Design the sliding catch that stops an indexing spindle from turning back, for 300 dividing heads a year, each good for a million indexes in grease. It slides level, toward and away from the spindle, in a fixed slot 10 mm wide and 12 mm deep whose centreline lies 5 mm above the spindle axis; the slot starts 37.5 mm from the axis, has parallel sides for 27 mm and ends at 71.5 mm, where a spring 6 mm across, 24 mm long free and 16 mm fitted, rests. The notched wheel has a 36 mm rim radius, and each notch has a flank at axis height, 4 degrees off radial and narrowing the notch inward, and a ramp at 30 degrees to the tangent, 2.5 mm above the axis at 31 mm out; the flank pushes up with 600 N from 20 N m of cutting torque, and forward turning must lift the catch clear.

This catch has to hold 600 N one way, slip out the other way, and leave no play. It is milled from O1 tool steel, then hardened and ground, because tooth and sides rub at every index.

- **Tooth:** it reaches in to 31 mm, 5 mm below the rim. Its flank matches the notch's 4 degrees, so the spring wedges it between notch and slot wall. The ramp stands about 0.5 mm clear, which lets the tooth sink far enough to take up the 0.04 mm of side play.
- **Ramp:** at 30 degrees it meets the wheel's ramp almost flat, which then pushes the pawl out as the wheel turns.
- **Body:** 9.96 x 11.9 mm slides in the slot. The load acts 4 mm in front of the slot: 600 N x 4 mm / 197 mm³ = 12 MPa.
- **Length:** 34 mm uses all 27 mm of guiding and leaves 1.5 mm behind at full lift. The spring therefore sits in a pocket 6.5 mm wide and 9.5 mm deep; a pawl ending at the spring's seat would be guided over only 18 mm.

The model, in OpenSCAD:

```openscad
// Holding pawl, drawn upside down: +y points down, and +x away from the spindle.
// x = 0 is the tooth's tip, 31 mm from the spindle axis, and y = 0 the slot's centreline.

$fn = 96;

PLAY = 0.04;
PAD_AT = -39;
END_FLOAT = 0.1;
PLATE_AT = -39;
PLATE_T = 12;
PLATE_R = 36;
TIP_R = 31;
RAMP = 30;
FLANK = 4;  // the tooth seats on the flank alone, without play; its ramp stands clear
POCKET_D = 6.5;
SPRING_FITTED_LENGTH = 16;
LOCK_L = 34;
LOCK_W = 10;
LOCK_T = 12;
LOCK_LAND = 1.5;
GUIDE_IN = 37.5;
GUIDE_WAY = 34;
MIDDLE_AT = PLATE_AT + PLATE_T / 2;
LOCK_SEAT = GUIDE_IN + GUIDE_WAY - SPRING_FITTED_LENGTH;
POCKET_DEPTH = TIP_R + LOCK_L - LOCK_SEAT;
eps = 0.01;

// How far below the spindle axis a notch's self-locking flank lies at that distance out; negative is above.
function steep(u) = (u - PLATE_R) * tan(FLANK) - PLAY / 2;

LOCK_HALF = (LOCK_W - PLAY) / 2;
LOCK = [
    [PLATE_R - TIP_R, steep(PLATE_R) + LOCK_W / 2],
    [0, steep(TIP_R) + LOCK_W / 2],
    [0, LOCK_HALF - LOCK_LAND],
    [(2 * LOCK_HALF - LOCK_LAND) * tan(RAMP), -LOCK_HALF],
    [LOCK_L, -LOCK_HALF],
    [LOCK_L, LOCK_HALF]
];

module pawl() {
    difference() {
        linear_extrude(height = LOCK_T - END_FLOAT)
            polygon(LOCK);

        // Spring pocket, in from the back end
        translate([LOCK_L - POCKET_DEPTH, 0, MIDDLE_AT - PAD_AT])
            rotate([0, 90, 0])
                cylinder(d = POCKET_D, h = POCKET_DEPTH + eps);
    }
}

pawl();
```
